Two moving stages of a stacker's mast slide inside each other, each with a left and a right rail. All four should be the same part. Heights are from the rail's foot.

- Two roller stubs stand on the rail's back, at 36 and 448 on its centre line. Each has a spigot of 24.9 diameter and 17 length, and a collar of 44 diameter and 5 height that lies against the rail. The middle of its roller is 16.5 off the rail's back.
- Inside, the rail guides the next stage's rollers, 78.3 in diameter, with 0.5 to 1 of play. Their highest centre is at 1,948, and they run close to the rail's web.
- Stages follow each other at a pitch of 49 sideways, with 3 free between them.
- A roller presses with up to 16.5 kN, front to rear. The load bends a rail with up to 6.8 kN m in the same direction.
- Indoor use, 480 a year.

At 480 a year a rolled section that only needs sawing and drilling is the right start. The 115 × 46 × 18 mm mast channel in S355 has 79 mm between its flanges, so the rollers have 0.7 of play, and 46 + 3 makes the pitch of 49. Under 6.8 kN m it sees 6.8 × 10⁶ / 81,400 = 84 MPa.

Two 25 mm holes through the web take the stubs' spigots, which are then welded. Lying on the centre line, they are where bending stress is nil, and they let one piece serve left and right by turning it round. The 18 mm web swallows the whole 17 mm spigot, so nothing stands in the way of the rollers inside. The push alone presses on a stub's hole with 16.5 kN / (25 × 17) = 39 MPa. But it acts 16.5 + 8.5 = 25 from the spigot's middle, and these 412 N m would add 6 × 412,000 / (25 × 17²) = 342 MPa at the hole's edges. A spigot without a weld would thus reach 381 MPa, and the hole would yield. So the weld has to run all round the stub's collar. With a throat of 3.5 it sees 16,500 × 16.5 / (π/4 × 44² × 3.5) = 51 MPa from bending and 16,500 / (π × 44 × 3.5) = 34 MPa from shear, which it bears.

The length of 1,973 carries the flanges 25 past the highest roller centre.

CAD program (CadQuery, mm):

```python
"""Stage rail."""

import cadquery as cq

MAST_CHANNEL = (115, 46, 18)
STUB_D = 25
STAGE_Z = 147
STAGE_TOP = 2120
STAGE_ROLLERS = (183, 595)


def channel(width, height, t, length):
    """Rolled channel along z, its back on x = 0 and its flanges towards -x."""
    inside = width / 2 - t
    return (
        cq.Workplane("XY")
        .polyline([
            (0, -width / 2),
            (0, width / 2),
            (-height, width / 2),
            (-height, inside),
            (-t, inside),
            (-t, -inside),
            (-height, -inside),
            (-height, -width / 2),
        ])
        .close()
        .extrude(length)
    )


def make_stage_rail():
    return (
        channel(*MAST_CHANNEL, STAGE_TOP - STAGE_Z)
        .copyWorkplane(cq.Workplane("YZ"))
        .pushPoints([(0, z - STAGE_Z) for z in STAGE_ROLLERS])
        .hole(STUB_D)
    )


result = make_stage_rail()
```
